- Closes the end of a row of ion-guiding electrodes in a vacuum system. It lets the ion beam through but holds gas back.
- Datum: the outer face of an insulating plastic support, on which the part sits. The ion axis is square to it.
- The support is 14 mm thick, with an 8 mm bore on the axis. The row's last electrode begins 15.25 mm inward of the datum.
- Two M4 screws, 12.5 mm either side of the axis, hold the part. Either 7 mm heads or 8 mm spacers bear on it.
- It carries up to 300 V. The earthed housing round it has a 36 mm bore.
- Ions must not see bare plastic, which would charge up and deflect them.
- The next chamber is pumped at 250 l/s. No more than 0.5 l/s of gas may pass the opening.
- Quantity: 450 a year.

A flat disc on the support would leave the beam 14 mm of bare plastic bore to cross. So the disc has a hollow nose that lines the bore and carries the orifice at its inner end, 1.25 mm from the last electrode.

The nose is 7 mm outside, 0.5 mm clear of the plastic all round, and 5.5 mm inside. Its wall is 0.75 mm and its end 0.5 mm thick.

The orifice is 2 mm across. At low pressure air passes at 11.6 l/s per cm², so 0.031 cm² lets through about 0.36 l/s. With a 250 l/s pump behind it, the pressure can fall nearly 700-fold.

The flange is 34 mm across and 1 mm thick. It reaches past the 8 mm spacers, which end 16.5 mm from the axis, and stays 1 mm from the earthed bore. Two 4.3 mm holes pass the screws.

It is turned from stainless 316 bar, which keeps nose and orifice on one axis. The metal is practically non-magnetic and gives off little gas.

The part in FreeCAD (millimetres):

```python
"""End aperture."""

import FreeCAD as App
import Part
from FreeCAD import Vector

SUPPORT_LONG = 14
APERTURE_SCREWS = [(0, 12.5), (0, -12.5)]
ELECTRODE = 1


# its nose lines the guide's support, and brings the orifice up to the last plate
nose = Part.makeCylinder(3.5, SUPPORT_LONG, Vector(0, 0, -SUPPORT_LONG))
plate = Part.makeCylinder(17, ELECTRODE)
bore = Part.makeCylinder(2.75, SUPPORT_LONG - 0.5 + ELECTRODE + 1, Vector(0, 0, 0.5 - SUPPORT_LONG))
orifice = Part.makeCylinder(1, 2, Vector(0, 0, -SUPPORT_LONG - 1))

part = plate.fuse(nose).removeSplitter()
part = part.cut(bore).cut(orifice)
for x, y in APERTURE_SCREWS:
    part = part.cut(Part.makeCylinder(4.3 / 2, ELECTRODE + 2, Vector(x, y, -1)))

result = part.removeSplitter()
Part.show(result)
```
